Each flank of the pool robot has a belt drive that needs a cover against fingers and knocks from pool walls. One design should serve both flanks, turned about the vertical: 8,000 a year.

Coordinates: x outward from the robot's middle, y along travel, z above the floor.

- The shell ends at x = 186 in an arch of radius 204 about y = 0, z = 16, down to shoulders at y = ±153, z = 151.
- Screw posts (3.5 x 13 tapping) end at x = 200, at (y, z) = (±62, 148), (±82, 162), (±80, 188) and (0, 205.5). One more seat is on the side plate, at x = 234, (0, 104).
- The pulley, 56 mm across at (0, 146), reaches x = 215 with its screw.
- The side plate reaches x = 234. Its upper edge runs through (±68, 126), (±82, 91) and (±181, 78), and is rounded by 11 mm toward the face.
- The belt lies at x = 187 to 207. The back of its upper run is at z = 92, and passes under two idlers, 43 mm across at (±56, 114).

Stay inside x = 270. Expect sun, chlorine and cross-head screwdrivers.

ASA keeps its colour and toughness in the sun, and a moulded dome of 3 mm wall takes knocks without a frame behind it.

The rim follows the shell's arch at radius 205.5, about 1.5 mm proud, so a small mismatch does not show as a gap. From there the band slopes in by 10°, which also frees it from the mould. The face is curved to a radius of 375 mm, which stiffens it, and reaches about x = 244. That clears the side plate by about 2 mm at the tightest place.

The lower edge stays low over the plate's arms. With its corners at (±84, 107) it would leave a slot about 15 mm high near y = ±88, through which a 12 mm finger reaches the belt where it runs in under the idler. Corners at z = 97 would still leave about 14 mm at y = ±110, measured across from the plate's rounded edge. So the corners are drawn down to z = 83, in front of the plate, and then rounded. Measured the same way, that leaves about 8 mm at y = ±88 and 11 mm at y = ±110, and the side walls stop a finger further out. They still clear the belt by 2 mm. A tab in the middle runs down to about z = 70 and covers the seat at (0, 104).

Eight hollow bosses run from the skin to the seats. Each screw's head sinks into a well and clamps a 3 mm floor, so nothing stands out to scratch tiles. Five shallow grooves fan over the face. Everything is drawn along x, without slides.

CAD program (build123d, mm):

```python
"""Side cover."""

import math
from functools import cache
from build123d import *

WALL = 3  # covers and shell
RIB_DRAFT = 0.6
FOOT = (Align.CENTER, Align.CENTER, Align.MIN)
COVER_SCREW = (3.5, 13, 2.7, 4, 7.5)
SHELL_X = 186
COVER_X, COVER_MAX_X, COVER_FACE_R, COVER_FACE_Z = SHELL_X + 0.3, 245, 375, 50
ARCH_R, ARCH_Z, BAND_SLOPE = 205.5, 16, 10
COVER_CORNER, COVER_TIP = (157, 149), (123, 94)
COVER_NOTCH, COVER_TAB = [(84, 83), (51, 105)], (48, 70)  # the first corner hangs in front of the side plate, and keeps fingers from the belt
COVER_POSTS = [(s * y, z) for y, z in ((62, 148), (82, 162), (80, 188)) for s in (-1, 1)]
COVER_TOP_SCREW, COVER_LOW_SCREW, COVER_POST_X = (0, 205.5), (0, 104), 200
COVER_GROOVES = [((0, 197), (0, 133)), *(((s * a, b), (s * c, d)) for a, b, c, d in ((55, 189, 42, 131), (103, 169, 79, 132)) for s in (-1, 1))]
PLATE_FACE_X = 234


def tan(degrees):
    return math.tan(math.radians(degrees))


def boss(d, height, mode=Mode.ADD, draft=RIB_DRAFT):
    """A drafted boss or recess at the current locations; a negative height hangs down."""
    Cone(d / 2, d / 2 - abs(height) * tan(draft), abs(height), rotation=(0 if height > 0 else 180, 0, 0), align=FOOT, mode=mode)


def bore(d, depth):
    """A straight hole from the current locations; a negative depth goes down."""
    Cylinder(d / 2, abs(depth), rotation=(0 if depth > 0 else 180, 0, 0), align=FOOT, mode=Mode.SUBTRACT)


@cache
def cover_body(inset, side_inset):
    """The right cover's dome: a conical band, a face that curves outward on its way down, and two corners cut under."""
    (y0, z0), (y1, z1) = COVER_CORNER, COVER_TIP
    slope, depth = (y0 - y1) / (z0 - z1), COVER_MAX_X - COVER_X + 5
    with BuildPart() as body:
        with Locations(Plane.YZ.offset(COVER_X) * Pos(0, ARCH_Z) * Rot(0, 0, -90)):
            boss(2 * (ARCH_R - inset), depth, draft=BAND_SLOPE)
        with BuildSketch(Plane.YZ.offset(COVER_X)):
            wedge = [(y0 + (z - z0) * slope - 1.17 * side_inset, z) for z in (20, 240)]
            Polygon(*wedge, *[(-y, z) for y, z in wedge[::-1]], align=None)
        extrude(amount=depth, taper=3, mode=Mode.INTERSECT)
        with Locations((COVER_MAX_X - COVER_FACE_R, 0, COVER_FACE_Z)):
            Cylinder(COVER_FACE_R - inset, 500, rotation=(90, 0, 180), mode=Mode.INTERSECT)
    return body.part


COVER_SCREWS = [*((COVER_POST_X, y, z) for y, z in (*COVER_POSTS, COVER_TOP_SCREW)), (PLATE_FACE_X, *COVER_LOW_SCREW)]

with BuildPart() as cover:
    add(cover_body(0, 0))
    fillet(cover.edges().sort_by(lambda e: e.bounding_box().max.Z * (e.center().X > COVER_X + 10) * (e.length > 200))[-1], 4)
    add(cover_body(WALL, WALL), mode=Mode.SUBTRACT)
    with BuildSketch(Plane.YZ.offset(COVER_X)) as under:  # what lies under the lower edge
        past = [2 * tip - notch for tip, notch in zip(COVER_TIP, COVER_NOTCH[0])]
        edge = [(past[0], 0), tuple(past), *COVER_NOTCH, COVER_TAB]
        Polygon(*edge, *[(-y, z) for y, z in edge[::-1]], align=None)
        for (y, z), radius in zip((*COVER_NOTCH, COVER_TAB), (40, 12, 8)):
            fillet(under.vertices().filter_by(lambda v: abs(abs(v.X) - y) + abs(v.Y - z) < 0.1), radius)
        offset(amount=2.5)
    extrude(amount=COVER_MAX_X - COVER_X + 1, taper=2.6, mode=Mode.SUBTRACT)
    with BuildPart():
        with Locations([Plane.YZ.offset(x) * Pos(y, z) for x, y, z in COVER_SCREWS]):
            Cone(5.5, 5.9, 38, align=FOOT)
        add(cover_body(WALL / 2, WALL / 2), mode=Mode.INTERSECT)
    with Locations([Plane.YZ.offset(x + WALL) * Pos(y, z) for x, y, z in COVER_SCREWS]):
        Cone(3.6, 4, 38, align=FOOT, mode=Mode.SUBTRACT)
        bore(COVER_SCREW[3], -WALL)
    with BuildPart(mode=Mode.SUBTRACT):  # the fan of grooves
        with BuildSketch(Plane.YZ.offset(COVER_POST_X)):
            for a, b in COVER_GROOVES:
                SlotCenterPoint(((a[0] + b[0]) / 2, (a[1] + b[1]) / 2), a, 4.5)
        extrude(amount=COVER_MAX_X - COVER_POST_X)
        add(cover_body(1, 1), mode=Mode.SUBTRACT)

result = cover.part
```
